- Core of a roller brush that scrubs solar panels at 300 rpm.
- It carries and turns ten bought bristle segments, each 107 mm long with a 40.3 mm square bore. They are pushed on from the end and changed when worn.
- A hub, made to suit the inside, is bonded into each end; its collar lies 2 mm thick on the end face. Over both collars the length is 1,082 mm, which leaves room for a foam ring at each end of the stack.
- Bearing centres: 1,126 mm apart.
- Torque 4.3 N m, peak 8.6 N m.
- Worst side load: 300 N at mid-length, from an obstacle.
- Water and dirt all the time. 300 a year.

The segments have square bores, so a square tube of 40 mm drives them along their whole length without keys or screws, and they slide off for a change. Stock 6063 tube, 40 × 40 × 1.5, only needs sawing to 1,078 mm, the length between the hubs' collars.

The wall follows from the obstacle load. At mid-length 300 × 1,126 / 4 = 84 N m; the section modulus is 2,858 mm³, so the stress is 30 MPa and the tube bends 2.3 mm, which the bristles take up. Torque adds little.

There are no holes: the hubs are bonded on all four inner faces. Anodising keeps the surface from corroding under the wet segments.

The part in OpenSCAD (millimetres):

```openscad
// Brush tube. Square, so that it drives the bristle segments

$fn = 96;

TUBE_W = 40;
TUBE_T = 1.5;
TUBE_END = 539;

module side_view() {
    rotate([90, 0, 0]) children();
}

module tube() {
    side_view()
        linear_extrude(height = 2 * TUBE_END, center = true)
            difference() {
                offset(r = TUBE_T)
                    square(TUBE_W - 2 * TUBE_T, center = true);
                square(TUBE_W - 2 * TUBE_T, center = true);
            }
}

tube();
```
